A rack-carrying robot feels the rack through small inductive sensors that stand upright under its load plate and rise with it. Each needs a holder on the steel lifting frame.

- Sensor: M12 x 1, 45 long, 30 g, adjustable in height and locked by a nut 17 across flats and 4 high.
- Its axis stands 12 from the vertical face of a frame bar. That face is at least 20 high, and its top touches the plate.
- The sensor's tip ends 7.5 above the bar's top, inside an 18 mm hole in the plate.
- The nut must be reachable from below.
- Vibration from driving on concrete; no other load.
- 600 a year.

A flat tab welded to the bar by its edge is all that 30 g needs. I cut it from 6 mm S235 by laser and tap it M12 x 1. Six turns of thread hold the sensor's height, and one nut underneath locks it.

The tab is 24 mm wide and reaches 12 mm past the sensor's axis, so 6 mm of steel surround the thread on all free sides. The two outer corners are rounded by 6 mm.

The nut measures 19.6 mm over its corners, or 9.8 from the axis. With the bar 12 mm away it turns freely, with 2 mm to spare.

At 6 mm the tab fits well within the 20 mm face, with room for a weld above it and for the nut under it.

The part in CadQuery (millimetres):

```python
"""Sensor lug. On a bar of the lifting frame; tapped M12 x 1.
The origin lies on the sensor's axis, in the tab's underside, 14 below the bar's top; the bar's face is at y = -12."""

import cadquery as cq

SENSOR_LUG_W = 24
SENSOR_LUG_T = 6
WEB_Y = 230
WEB_T = 8
WEB_OUT = WEB_Y + WEB_T
LUG_Y = 250
LUG_BACK = LUG_Y - WEB_OUT

width = SENSOR_LUG_W
reach = SENSOR_LUG_W / 2
tapped = [(0, 0)]
thread = 12
back = LUG_BACK
thick = SENSOR_LUG_T

plate = (
    cq.Workplane("XY", origin=(0, -back, 0))
    .box(width, back + reach, thick, centered=(True, False, False))
    .edges("|Z and >Y")
    .fillet(6)
)
holes = cq.Workplane("XY").pushPoints(tapped).circle(thread / 2).extrude(thick)

result = plate.cut(holes)
```
